Upper cover for the nose of a reconnaissance drone, over the camera mount and a fan. It comes off for service.

Axes in mm: x forward, y left from the centreline, z up from the chord plane.

- Outer surface at x = 200, 235, 264, 295, 320, 336: half width 46, 45, 43, 36, 25, 13; top 55, 46, 37, 28, 19, 11; superellipse exponent 4.5, 3.6, 3.2, 2.8, 2.4, 2.2. It is widest at z 2 and leans in 1.5°.
- Neighbours: a bulkhead ends at x 206, the lower tray's edge lies at z 2, and the tray's solid tip begins at x 332.2.
- The tray's inner rim has a 1.7 mm bore, square to the surface, at x 250 and 298, z 7, on both sides.
- Behind each side a latch is pressed inward by a fingertip at x 219, z 20.
- The camera mount, 66 across at x 264, reaches z 26.
- Outdoor use, 300 a year.

The cover carries only air, but it gets handled and knocked, so I want a tough, thin shell. Polycarbonate formed from 2 mm sheet gives that. It is drawn about 50 mm deep. The cover's 16 000 mm² and the 4400 mm² of the tool's rear face come out of an outline of 9700 mm², so the sheet stretches about 2.1 times, and I count on about 1 mm of wall on average after forming; 1.5 mm sheet would leave only 0.7 mm. The shape narrows upward from its widest line, so it leaves the tool freely.

The edges are trimmed 0.2 mm clear of the bulkhead and of the tip, and about as much above the tray. No neighbour then has to match a trimmed edge exactly.

Four 2.5 mm holes pass 2.2 mm thread-forming screws into the tray's bores. A 16 mm hole on each side admits a fingertip to the latch, so the latches work with the cover in place.

The model, in CadQuery:

```python
"""Nose cowl."""

import math
import cadquery as cq

SHELL = 1.0
SEAM = 0.08  # half the gap between the cover and the tray's edge
PILOT_CLEAR = 2.5
NOSE_SEAM_Z = 2
NOSE = [  # x, half, low, high, full
    (200, 46, -38, 55, 4.5), (235, 45, -28, 46, 3.6), (264, 43, -22, 37, 3.2), (295, 36, -18, 28, 2.8), (320, 25, -13, 19, 2.4), (336, 13, -7, 11, 2.2), (342, 5, -2, 6, 2)]
NOSE_JOINT = 206
NOSE_TIP = 332
COWL_SCREW_X, COWL_SCREW_Z = (250, 298), 7
LATCH_X = (177, 223)
LATCH_Z = (10, 30)


def section(x, half, low, high, full, slope):
    """The outline across X at x: half wide to each side at the seam, from low to high. full: 2 an ellipse, 3 full, 6 nearly square. Both halves lean in from the seam by slope, the draft."""
    mid, edges = NOSE_SEAM_Z, []
    for rise in (high - mid, low - mid):
        lean = min(slope * abs(rise), 0.6 * half)
        fine = []
        for k in range(401):
            t = k * math.pi / 400
            r = abs(math.sin(t)) ** (2 / full) if 0 < k < 400 else 0
            y = (half - lean * r) * math.copysign(abs(math.cos(t)) ** (2 / full), math.cos(t))
            fine.append(cq.Vector(x, y, mid + rise * r))
        run = [0]
        for a, b in zip(fine, fine[1:]):
            run.append(run[-1] + (b - a).Length)
        points, i = [fine[0]], 0
        for k in range(1, 12):
            s = run[-1] * k / 12
            while run[i + 1] <= s:
                i += 1
            points.append(fine[i] + (fine[i + 1] - fine[i]) * ((s - run[i]) / (run[i + 1] - run[i])))
        points.append(fine[-1])
        ways = [cq.Vector(0, -lean, way * rise).normalized() * (run[-1] / 12) for way in (1, -1)]
        edges.append(cq.Edge.makeSpline(points, tangents=ways, parameters=[float(k) for k in range(13)], scale=False))
    return cq.Wire.assembleEdges(edges)


def even(rows):
    """Rows at even steps, on curves that pass through the given ones and never overshoot them: a loft through uneven sections bulges."""
    steps = [math.hypot(b[0] - a[0], max(abs(v - u) for u, v in zip(a[1:4], b[1:4]))) for a, b in zip(rows, rows[1:])]
    rates = [[(v - u) / h for u, v in zip(a, b)] for a, b, h in zip(rows, rows[1:], steps)]
    slopes = [rates[0], *([2 * p * q / (p + q) if p * q > 0 else 0 for p, q in zip(a, b)] for a, b in zip(rates, rates[1:])), rates[-1]]
    out, count = [], min(max(round(sum(steps) / 15), 20), 40)
    for i in range(count):
        s, k = i * sum(steps) / (count - 1), 0
        while k < len(steps) - 1 and s > steps[k]:
            s, k = s - steps[k], k + 1
        t, h = s / steps[k], steps[k]
        out.append([
            (1 + 2 * t) * (1 - t) ** 2 * a + t * (1 - t) ** 2 * h * p + t * t * (3 - 2 * t) * b + t * t * (t - 1) * h * q
            for a, b, p, q in zip(rows[k], rows[k + 1], slopes[k], slopes[k + 1])])
    return out


def inside(rows, wall, past=1.0):
    """The rows of the room inside a wall, which runs past both open ends."""
    out = []
    for k, row in enumerate(rows):
        a, b = rows[max(k - 1, 0)], rows[min(k + 1, len(rows) - 1)]
        half, low, high = (
            row[i] + way * wall * math.hypot(1, (b[i] - a[i]) / (b[0] - a[0]))
            for i, way in ((1, -1), (2, 1), (3, -1)))
        out.append((row[0], half, low, high, row[4]))
    out[0] = (out[0][0] - past, *out[0][1:])
    out[-1] = (out[-1][0] + past, *out[-1][1:])
    return out


def body(rows, draft=1.5):
    """A smooth solid along X through rows (x, half, low, high, full)."""
    rows = even(rows)
    wires = []
    for k, row in enumerate(rows):
        a, b = rows[max(k - 1, 0)], rows[min(k + 1, len(rows) - 1)]
        steep = min(math.hypot(1, abs(b[1] - a[1]) / (b[0] - a[0])), 4)
        wires.append(section(*row, math.tan(math.radians(draft)) * steep))
    return cq.Workplane(obj=cq.Solid.makeLoft(wires))


def on_skin(shape, x, z):
    """Where the left side of a body lies at x and z above the seam, looking out of it."""
    line = cq.Edge.makeLine(cq.Vector(x, 0, z), cq.Vector(x, 100, z))
    point = max((v.Center() for v in line.intersect(shape.val()).Vertices()), key=lambda p: p.y)
    normal = shape.faces(">Z").val().normalAt(point)
    return cq.Plane(origin=point, normal=normal if normal.y > 0 else normal * -1)


LATCH_HOLE, LATCH_PRESS = 16, (LATCH_X[1] - 4, sum(LATCH_Z) / 2)  # for a finger

nose = body(NOSE)
seam = NOSE_SEAM_Z + 2 * SEAM
clip = (
    cq.Workplane("XY", origin=(NOSE_JOINT + 0.2, 0, seam))
    .box(NOSE_TIP - NOSE_JOINT - 0.2, 1400, 100 - seam, centered=(False, True, False))
)
cowl = nose.cut(body(inside(NOSE[:-1], SHELL))).intersect(clip)

latch_hole = cq.Workplane("XZ").center(*LATCH_PRESS).circle(LATCH_HOLE / 2).extrude(700, both=True)
cowl = cowl.cut(latch_hole)

for x in COWL_SCREW_X:
    screw_hole = cq.Workplane(on_skin(nose, x, COWL_SCREW_Z)).circle(PILOT_CLEAR / 2).extrude(3, both=True)
    cowl = cowl.cut(screw_hole).cut(screw_hole.mirror("XZ"))

result = cowl
```
